Two aluminium side walls, each 2.5 mm thick, form the nose of a small filming quadcopter. Their inner faces are 24.8 mm apart. This part ties them together at the very front and takes the first knock.

Take the datum midway between the walls, on the line through their two screw holes. Each wall has a 2.2 mm hole there, and an M2 x 6 button head screw comes in from outside. In a crash, 100 N pushes rearward at mid-span.

The part must not turn while its second screw is tightened, and a fitter has to be able to hold it by hand tool between the walls. At the height of the holes, each wall ends 3.4 mm in front of the hole line, and nothing should stick out ahead of it. We build 3,000 craft a year.

A tie with a screw at each end is a lathe part, and hexagon stock gives the spanner its flats for nothing. I choose 6061-T6 bar, 4.5 across flats, cut to 24.8.

The hexagon stays over the middle 13 or so. The ends are turned to 4.4 round, with a 0.2 chamfer, and seat squarely on the walls.

- **Knock:** 100 N at mid-span gives 100 x 24.8 / 4 = 620 N mm. The hexagon's modulus is 0.104 x 4.5³ = 9.5 mm³, so the stress is 65 MPa, well below this alloy's yield of about 275.
- **Screws:** of their 6 mm, 2.5 lies in the wall and 3.5 bites. The thread is 4.6 deep and the drill goes to 5.8, so the screw never bottoms and the loaded middle stays solid.

At 2.6 from axis to corner, the bar stays behind the walls' front edges.

CAD program (build123d, mm):

```python
"""Front bar. Hexagon bar, turned round at its ends."""

from build123d import *

M2 = 2
M2_PILOT = 1.6
FRAME_IN = 12.4
BAR_D = 4.4
BAR_HEX = (4.5, 13)


def profile(plane, points):
    """A polygon on the plane; a third number rounds that corner."""
    with BuildSketch() as sketch:
        with BuildLine():
            if any(len(p) > 2 for p in points):
                FilletPolyline(*[p[:2] for p in points], radius=[p[2] if len(p) > 2 else 0 for p in points], close=True)
            else:
                Polyline(*points, close=True)
        make_face()
    return plane * sketch.sketch


DOWN = (Align.CENTER, Align.CENTER, Align.MAX)
TAP_DEPTH, DRILL_DEPTH = 4.6, 5.8

across, length = BAR_HEX
with BuildPart() as bar:
    half = [(0, FRAME_IN), (BAR_D / 2 - 0.2, FRAME_IN), (BAR_D / 2, FRAME_IN - 0.2), (BAR_D / 2, length / 2 + 0.6), (BAR_D / 2 + 0.6, length / 2)]
    revolve(profile(Plane.XZ, half + [(r, -z) for r, z in reversed(half)]), Axis.Z)
    with BuildSketch():
        RegularPolygon(across / 2, 6, major_radius=False)
    extrude(amount=FRAME_IN, both=True, mode=Mode.INTERSECT)
    with Locations(Pos(0, 0, FRAME_IN), Location((0, 0, -FRAME_IN), (180, 0, 0))):
        Cylinder(M2 / 2, TAP_DEPTH, align=DOWN, mode=Mode.SUBTRACT)
        Cylinder(M2_PILOT / 2, DRILL_DEPTH, align=DOWN, mode=Mode.SUBTRACT)

result = bar.part
```
